Subject: keeping water out of a sliding post.

A mower's shell stands at the rear on two posts that slide up when the machine is lifted. Rain and wet clippings must not get in where each post leaves its fixed cap.

Heights from the cap's flange:
- The cap has a neck 20 mm across. A barb on it, 22.8 mm across, starts at 2.6 mm, and the neck ends at 4 mm.
- Above it stands a rubber buffer, 20 mm across, from 5 to 25 mm. Its top 2 mm is a steel plate, with a 10 mm hexagon in the middle of its upper face.
- Two screw heads on the flange, 2.4 mm high, come within 14.7 mm of the axis.

The buffer rises 6 mm. It also leans up to 19° about a point 9 mm up, though not while raised. The seal must stay put at both ends and hardly resist. 60,000 a year.

A folded EPDM boot follows both the lift and the lean, and EPDM stands weather well.

Three folds span 17 mm at rest. Their wall is 1.3 mm measured level, which on their slope leaves 0.85 mm of rubber. Unfolded they measure about 26 mm, and the lift asks for 23 mm, so the boot opens its folds and the rubber itself need not stretch.

Each end is held by shape. At the foot, a bead 2.5 mm high snaps under the barb. It is moulded 18.9 mm across inside, so it grips the 20 mm neck. Its outer radius of 13.5 mm stays clear of the screw heads. At the top, the boot grips the steel plate, and a 1.5 mm lip lies over it. The lip's 12.4 mm hole clears the hexagon's corners. When the post rises, the plate carries the lip up with it.

The boot is moulded on a core. The folds must stretch the bead by about half as the core comes out, which soft rubber allows.

The model, in CadQuery:

```python
"""Post boot."""

import cadquery as cq

WALL = 3
TUB_TOP = 137
DECK_Z = TUB_TOP + WALL
BOOT_GRIP = 0.55
BUFFER_Z = 148
BUFFER_D = 20
BUFFER_HEIGHT = 20
BUFFER_PLATE = 2
BUFFER_TOP = BUFFER_Z + BUFFER_HEIGHT
BOOT_RADII, BOOT_FOLDS, BOOT_WALL, BOOT_LIP = (10.8, 14.1), 3, 1.3, (6.2, 1.5)  # the lip over the buffer by its inner radius and thickness
BOOT_BARB_R, BOOT_BEAD = 11.4, (13.5, 2.5)  # the barb on the post cap, and the boot's bead under it by its outer radius and height


def zigzag(inner, outer, low, high, folds):
    return [((inner, outer)[k % 2], low + (high - low) * k / (2 * folds)) for k in range(2 * folds + 1)]


def make_post_boot():
    """Its bead snaps under the cap's barb and its lip lies on the buffer, so both ends stay put when the post lifts. The top of the cap's flange, from which the brief counts heights, is z = 143 here."""
    low, high, r = DECK_Z + WALL, BUFFER_TOP, BUFFER_D / 2
    (bead_r, bead), (lip_r, lip), grip, groove = BOOT_BEAD, BOOT_LIP, r - BOOT_GRIP, BOOT_BARB_R + 0.1
    folds = zigzag(*BOOT_RADII, low + 5, high - 3, BOOT_FOLDS)
    profile = [
        (grip, low), (grip, low + bead), (groove, low + bead), (groove, low + 4),
        *folds,
        (grip, high - BUFFER_PLATE), (grip, high), (lip_r, high), (lip_r, high + lip),
        (r + BOOT_WALL, high + lip), (r + BOOT_WALL, high),
        *((x + BOOT_WALL, z) for x, z in reversed(folds)),
        (bead_r, low + 4), (bead_r, low),
    ]
    return cq.Workplane("XZ").polyline(profile).close().revolve(360, (0, 0), (0, 1))


result = make_post_boot()
```
